- Keeps rain and spray out of a drone battery where its end cap meets the open end of its case.
- Case end: 56 × 87 mm outside, wall 1.4 mm. Both corners of one long side are bevelled by 6 mm and rounded to R5; the other two are R4.
- The cap has the same outline. Its tongue enters the case, set in 1.6 mm from the outside.
- Screwed home, cap and case stand 0.7 mm apart.
- Only two small screws close the cap, one at the middle of each short side.
- The cap comes off for repair.
- 120 a year.

With two screws on an 87 mm long cap, the long sides get little clamping. A stiff seal would bow the cap open there, so I choose closed-cell foam.

It is 1 mm thick and closes to 0.7 mm, a 30 % squeeze. The ring follows the case's outline and is 1.6 mm wide, which covers the 1.4 mm wall and the 0.2 mm of play beside the tongue. Its inner edge then lies against the tongue, which locates it while it is bonded to the cap.

A laser cuts the ring from sheet in one piece, so there is no joint to leak and no cutting die to buy for 120 a year.

CAD program (build123d, mm):

```python
"""Pack gasket."""

from build123d import *

PACK_W = 56
PACK_H = 87
PACK_WALL = 1.4
PACK_BEVEL = 6
PACK_SPIGOT = PACK_WALL + 0.2
PACK_GASKET_T = 1
ADD = Mode.ADD


def outline(corners, inset=0):
    """A sketch through corners, rounded where they carry a radius."""
    with BuildSketch(mode=Mode.PRIVATE) as sketch:
        Polygon(*[c[:2] for c in corners], align=None)
        for u, v, radius in (c for c in corners if len(c) == 3 and c[2]):
            fillet(sketch.vertices().sort_by_distance((u, v, 0))[0], radius)
        if inset:
            offset(amount=-inset)
    return sketch.sketch.face()


def mirrored(half):
    """The corners of an outline that is symmetric about its u axis."""
    return [*half, *((c[0], -c[1], *c[2:]) for c in reversed(half))]


def pad(sketch, low, high, plane=Plane.XY, mode=ADD):
    """Extrudes a sketch between two heights over a plane."""
    add(Solid.extrude(plane.offset(low) * sketch, plane.z_dir * (high - low)), mode=mode)


def band(plan, inset, width):
    """A strip of even width round a plan, which is a function of its inset."""
    return (plan(inset) - plan(inset + width)).face()


def pack_section(inset=0):
    w, h = PACK_W / 2, PACK_H / 2
    return outline(mirrored([(w, h - PACK_BEVEL, 5), (w - PACK_BEVEL, h, 5), (-w, h, 4)]), inset)


with BuildPart() as seal:
    pad(band(pack_section, 0, PACK_SPIGOT), 0, PACK_GASKET_T)

result = seal.part
```
